- Leads the exhaust of a small vane pump into a lab hose of 10 mm bore, which is pushed on by hand and must stay on.
- Datum: the flat pad, 36 across, on top of the pump's oil box.
- Port in the pad: M16 x 1.5, 14.5 deep, with a counterbore 21.5 across and 1.5 deep for an O-ring 17 x 2.
- Flow: up to 1.9 m³/h of air with oil mist, at about atmospheric pressure. Back pressure should stay within a few millibar.
- Oil near 70 °C.
- The user may unscrew it, without tools.
- 1,500 a year.

There is hardly any pressure or load, only warm oil and a hose. Acetal stands both, and at this volume it can be turned from bar without a mould.

A 6 mm bore runs right through. At 1.9 m³/h air moves at 0.53 l/s over 28 mm², or 19 m/s. That is a dynamic pressure of 2 mbar; with entry and friction losses the bore costs about 4.

The barb starts at 9 so that the hose goes on easily, and widens to 12, which stretches a 10 mm hose. Behind it the neck drops to 10.4, so the hose closes in behind the edge and holds. That still leaves a 2.2 wall round the bore.

The M16 stub uses the port's full 14.5. Its flange, 28 across and 9 high, sits on the pad, squeezes the O-ring by 25 % and is large enough to turn by hand. A relief under the flange lets the thread run out, so the flange seats flat.

CAD program (CadQuery, mm):

```python
"""Exhaust nozzle."""

import cadquery as cq

BOX_STUB = 14.5  # takes all the thread that its wall has
STUB = [(6.8, -BOX_STUB), (8, 1.2 - BOX_STUB), (8, 0)]
STUB_RELIEF = (6.9, -2.5, 0)
NOZZLE_OUTSIDE, NOZZLE_NECK, NOZZLE_BORE = [*STUB, (14, 0), (14, 8), (13, 9), (6, 9), (6, 20), (4.5, 27)], (5.2, 10, 19), 6  # barbed for a hose of 10


def groove(root, z0, z1):
    return cq.Workplane("XY", origin=(0, 0, z0)).circle(root + 30).circle(root).extrude(z1 - z0)


nozzle = (
    cq.Workplane("XZ")
    .polyline([(NOZZLE_BORE / 2, -BOX_STUB), *NOZZLE_OUTSIDE, (NOZZLE_BORE / 2, NOZZLE_OUTSIDE[-1][1])])
    .close()
    .revolve(360, (0, 0, 0), (0, 1, 0))
    .cut(groove(*STUB_RELIEF))
    .cut(groove(*NOZZLE_NECK))
)

result = nozzle
```
